In a pneumatic magnetic gripper this piece carries flux from a moving steel core to the sheet, and it is also the stop for the piston. With z = 0 at the working face, it sits in a ring with an 11.6 mm bore up to z = 2, where its edge is tapered out to 11.9 mm, and a 14.6 mm bore from there to z = 3.8, where a 13 x 1 O-ring seals it; at the bottom of the stroke the core's 13.3 mm recess surrounds it from z = 4.3, needing 0.4 mm of air all round, and a flat rubber washer of 11.8 mm lands on it at z = 10.6. It takes up to 650 N outwards, from air at 0.9 MPa and the magnet together, and 200 N inwards from a bowed sheet. We make 3,000 grippers a year, with one in each.

Flux decides the material: a low-carbon free-cutting steel, turned and plated black nickel. The post is 12.5 mm across, which leaves 0.4 mm to the core, and it ends at 10.6 mm. Its 0.3 mm chamfer leaves a flat of 11.9 mm, so the washer, when centred, is backed over its whole width.

The seat is 11.63 mm, pressed into the 11.6 mm bore to resist the 200 N inward push. Outward thrust goes to a shoulder at z = 2, where the 13 mm neck begins. About 9 mm² bears there, so 650 N gives roughly 70 MPa on the ring.

The O-ring slides onto that neck, so the neck starts with a 20 degree taper 0.4 mm long, with both edges rounded to 0.2 mm so that they do not cut the rubber. A 14.5 mm flange, 0.5 mm thick, then shuts the seal in.

The part in OpenSCAD (millimetres):

```openscad
// Centre pole. Its neck bears on the joining ring, and its flange shuts the seal in. Origin: the middle of the working face.

$fn = 96;

PRESS = 0.03;  // interference of a pressed seat as cut, on the diameter; the two coats add 0.02
CLEAR = 0.1;  // play of a piece that only drops in
EDGE = 0.3;  // lead-in chamfer, 45 degrees
FINE_EDGE = 0.2;  // the same on the pressed seat, at the working face
CENTRE_SEAL = [13, 1];  // between centre pole and joining ring
STEP_SEAL_DEPTH = 0.8;  // radial room of the 1 mm cords: 20% squeeze
STEP_SEAL_L = 1.3;
JOINING_SEAT_L = 1.5;
JOINING_LAND = 0.5;  // on each side of the seal's groove
JOINING_GROOVE_Z = JOINING_SEAT_L + JOINING_LAND;
JOINING_T = JOINING_GROOVE_Z + STEP_SEAL_L + JOINING_LAND;
CENTRE_D = 11.6;
CENTRE_NECK_D = CENTRE_SEAL[0];
NECK_LEAD = 0.4;  // lead-in for the centre seal, twice its squeeze, ISO 3601-2
NECK_LEAD_ANGLE = 20;
NECK_LEAD_R = 0.2;  // rounds both its edges
NECK_TIP_D = CENTRE_NECK_D - 2 * NECK_LEAD * tan(NECK_LEAD_ANGLE);
CENTRE_SEAL_BORE = CENTRE_NECK_D + 2 * STEP_SEAL_DEPTH;
CENTRE_FLANGE_D = CENTRE_SEAL_BORE - CLEAR;
CENTRE_FLANGE_Z = JOINING_T - JOINING_LAND;
CENTRE_SEAT_L = CENTRE_FLANGE_Z - STEP_SEAL_L;
POST_D = 12.5;
POST_L = 6.8;

top = JOINING_T + POST_L;
seat_r = (CENTRE_D + PRESS) / 2;

// Points of an arc from angle a0 to a1
function arc(centre, r, a0, a1, steps = 8) =
    [for (i = [0:steps]) let (a = a0 + (a1 - a0) * i / steps) centre + r * [cos(a), sin(a)]];

// Lead-in for the centre seal, with both its edges rounded
lead = concat(
    arc([NECK_TIP_D / 2 - NECK_LEAD_R * tan((90 - NECK_LEAD_ANGLE) / 2), CENTRE_SEAT_L + NECK_LEAD_R],
        NECK_LEAD_R, -90, -NECK_LEAD_ANGLE),
    arc([CENTRE_NECK_D / 2 - NECK_LEAD_R, CENTRE_SEAT_L + NECK_LEAD + NECK_LEAD_R * tan(NECK_LEAD_ANGLE / 2)],
        NECK_LEAD_R, -NECK_LEAD_ANGLE, 0)
);

// Half section of the turned piece: radius, height
module half_section() {
    polygon(concat(
        [
            [0, 0],
            [seat_r - FINE_EDGE, 0],
            [seat_r, FINE_EDGE],
            [seat_r, CENTRE_SEAT_L],
        ],
        lead,
        [
            [CENTRE_NECK_D / 2, CENTRE_FLANGE_Z],
            [CENTRE_FLANGE_D / 2, CENTRE_FLANGE_Z],
            [CENTRE_FLANGE_D / 2, JOINING_T],
            [POST_D / 2, JOINING_T],
            [POST_D / 2, top - EDGE],
            [POST_D / 2 - EDGE, top],
            [0, top],
        ]
    ));
}

rotate_extrude() half_section();
```
